- Closes one side of a spraying drone's flat electronics box and ties its two plates together in shear.
- Datum: middle of the wall, seen from outside.
- The plates' inner faces are 62 mm apart; each plate is 2.5 mm thick. Each has three slots, 1.2 mm wide and straight for 30.2 mm, centred at -130, 0 and +130 mm.
- Hinge blocks leave 325 mm of length.
- Up to two whisker aerials push in, 28 and 40 mm left of the middle, 14 mm above the lower plate. Their rubber roots are 4 mm across, with a 5 mm barb.
- Load: 132 N of vertical shear at full thrust.
- Outdoors, splashed with crop spray; the seams are sealed afterwards.
- 600 a year. Every gram counts, and the shop doesn't cut carbon fibre.

The slots call for a thin sheet, and the load allows it: 132 N over 62 x 1 mm is about 2 MPa. I use 1 mm G10, which is light, doesn't corrode and can be routed without a dedicated tool.

The panel is 324 x 61.8 mm, leaving 0.2 mm of play between the plates. Three 30 mm tabs each way enter the slots. Over the tabs it measures 66.8 mm, so they end just below the plates' outer faces and nothing stands proud.

A round cutter can't leave a sharp corner at a tab's root, and a rounded one would hold the wall off the plate. Small 2.4 mm wide reliefs beside each tab cure that; the seam sealant fills them.

The aerial holes are 3.8 mm, so the 4 mm rubber roots are squeezed and the barbs catch behind the wall. Every wall is cut with both holes, so that one shape serves all. On a wall with fewer than two aerials, a spare 3.8 mm hole would let spray into the box, so it is filled with the seam sealant when the seams are done.

CAD program (CadQuery, mm):

```python
"""End wall."""

import cadquery as cq

PLATE_T = 2.5
WALL_T = 1
BODY_INSIDE = 62
WALL_LENGTH = 324
TAB_AT, TAB_WIDTH, TAB_PLAY, TAB_RELIEF = (-130, 0, 130), 30, 0.2, 2.4
ANTENNA_AT = (28, 40)
ANTENNA_Z = 14
ANTENNA_HOLE = 3.8


def make_side_wall():
    return (
        cq.Workplane("XY")
        .rect(WALL_LENGTH, BODY_INSIDE - TAB_PLAY)
        .extrude(WALL_T)
        .pushPoints([(x, 0) for x in TAB_AT])
        .rect(TAB_WIDTH, BODY_INSIDE + 2 * PLATE_T - TAB_PLAY)
        .extrude(WALL_T)
        .pushPoints([(x + s * (TAB_WIDTH + TAB_RELIEF) / 2, t * BODY_INSIDE / 2) for x in TAB_AT for s in (-1, 1) for t in (-1, 1)])
        .slot2D(0.6 + TAB_RELIEF, TAB_RELIEF, 90)
        .cutBlind(WALL_T)
    )


WALL_HOLES = [(-x, ANTENNA_Z - BODY_INSIDE / 2) for x in ANTENNA_AT]  # seam sealant fills any that gets no aerial

result = make_side_wall().pushPoints(WALL_HOLES).circle(ANTENNA_HOLE / 2).cutBlind(WALL_T)
```
